Please design the stator core of a four-pole, 60 Hz alternator. Datum is the shaft axis.

The rotor is 266.4 mm in diameter and 280 mm long, and the air gap must be 1.5 to 2.0 mm. The steel frame is bored to 434 mm, with a shoulder at one end of the core. Two 10 mm dowels will come in radially through the frame wall at mid-length, on opposite sides, and reach in to a radius of 204 mm. Cooling air must pass lengthwise between core and frame.

The winding needs 48 slots. Each takes 60 wires of 1.5 mm, a 0.25 mm liner and a 2 mm wedge that closes it toward the rotor. Flux is 31 mWb a pole; keep the yoke at or below 1.5 T. Rated torque is 530 N·m, and a short circuit may bring ten times that. Volume is 600 a year.

Alternating flux calls for thin sheet: M800-65A, 0.65 mm thick, stamped, stacked to 280 mm and welded. A 270 mm bore gives a gap of 1.8 mm.

The slots are 10 mm wide and end at a radius of 162 mm. Inside liner and wedge about 225 mm² remains for 106 mm² of copper. The mouths are 3.2 mm wide, so single wires pass in and the tooth tips hold the wedge.

The body is 404 mm in diameter, which leaves a 40 mm yoke: 15.5 mWb / (40 × 280 mm) = 1.38 T, before the sheets' insulation is counted.

Eight lugs, each 10° wide, reach the frame, and air passes between them. They are turned to 434.08 mm for a press fit. The dowel holes lie in two lugs and stop outside the yoke. If the dowels alone took the short-circuit torque, each would see 155 MPa in shear.

CAD program (FreeCAD, mm):

```python
"""Stator core."""

import math
import FreeCAD as App
import Part
from FreeCAD import Vector

FRAME_D = 448
FRAME_BORE = 434
CORE_X = (-520, -240)
CORE_D = 404
STATOR_BORE = 270
CORE_LUGS, CORE_PRESS, DOWEL_D, DOWEL_L = 8, 0.08, 10, 20
SLOTS = 48
SLOT_W = 10
SLOT_R = (136, 162)
SLOT_CORNER = 1
SLOT_MOUTH = 3.2
X = Vector(1, 0, 0)


def about(middle, size):
    return (middle - size / 2, middle + size / 2)


def point(y, z):
    """A point on the core's first end."""
    return Vector(CORE_X[0], y, z)


def polar(radius, angle):
    return point(radius * math.cos(math.radians(angle)), radius * math.sin(math.radians(angle)))


def line(start, end):
    return Part.LineSegment(start, end).toShape()


def arc(radius, start, end):
    return Part.Arc(polar(radius, start), polar(radius, (start + end) / 2), polar(radius, end)).toShape()


def spun(shapes, count, start=0):
    """Even copies round the alternator's axis."""
    return [shape.rotated(Vector(0, 0, 0), X, start + 360 * k / count) for k in range(count) for shape in shapes]


def dowel_holes():
    top = Vector(sum(CORE_X) / 2, FRAME_D / 2 + 1, 0)
    hole = Part.makeCylinder(DOWEL_D / 2, DOWEL_L + 2, top, Vector(0, -1, 0))
    return spun([hole], 2, 180 / CORE_LUGS)


def core_outline():
    """The core's round outside with its lugs."""
    radius, lug_radius = CORE_D / 2, (FRAME_BORE + CORE_PRESS) / 2
    start, end = about(180 / CORE_LUGS, 10)
    lug = [
        line(polar(radius, start), polar(lug_radius, start)),
        arc(lug_radius, start, end),
        line(polar(lug_radius, end), polar(radius, end)),
        arc(radius, end, start + 360 / CORE_LUGS),
    ]
    return Part.Wire(spun(lug, CORE_LUGS))


def bore_outline():
    """The bore with its slots, each open to the bore through a narrow mouth."""
    radius, half, mouth = STATOR_BORE / 2, SLOT_W / 2, SLOT_MOUTH / 2
    start, end = SLOT_R
    mouth_angle = math.degrees(math.asin(mouth / radius))
    side, floor = end - SLOT_CORNER, half - SLOT_CORNER
    bulge = SLOT_CORNER * math.sqrt(0.5)
    slot = [
        line(polar(radius, -mouth_angle), point(start, -mouth)),
        line(point(start, -mouth), point(start, -half)),
        line(point(start, -half), point(side, -half)),
        Part.Arc(point(side, -half), point(side + bulge, -floor - bulge), point(end, -floor)).toShape(),
        line(point(end, -floor), point(end, floor)),
        Part.Arc(point(end, floor), point(side + bulge, floor + bulge), point(side, half)).toShape(),
        line(point(side, half), point(start, half)),
        line(point(start, half), point(start, mouth)),
        line(point(start, mouth), polar(radius, mouth_angle)),
        arc(radius, mouth_angle, 360 / SLOTS - mouth_angle),
    ]
    return Part.Wire(spun(slot, SLOTS))


def stator_stack():
    length = X * (CORE_X[1] - CORE_X[0])
    core = Part.Face(core_outline()).extrude(length)
    return core.cut(Part.Face(bore_outline()).extrude(length))


result = stator_stack().cut(dowel_holes())
Part.show(result)
```
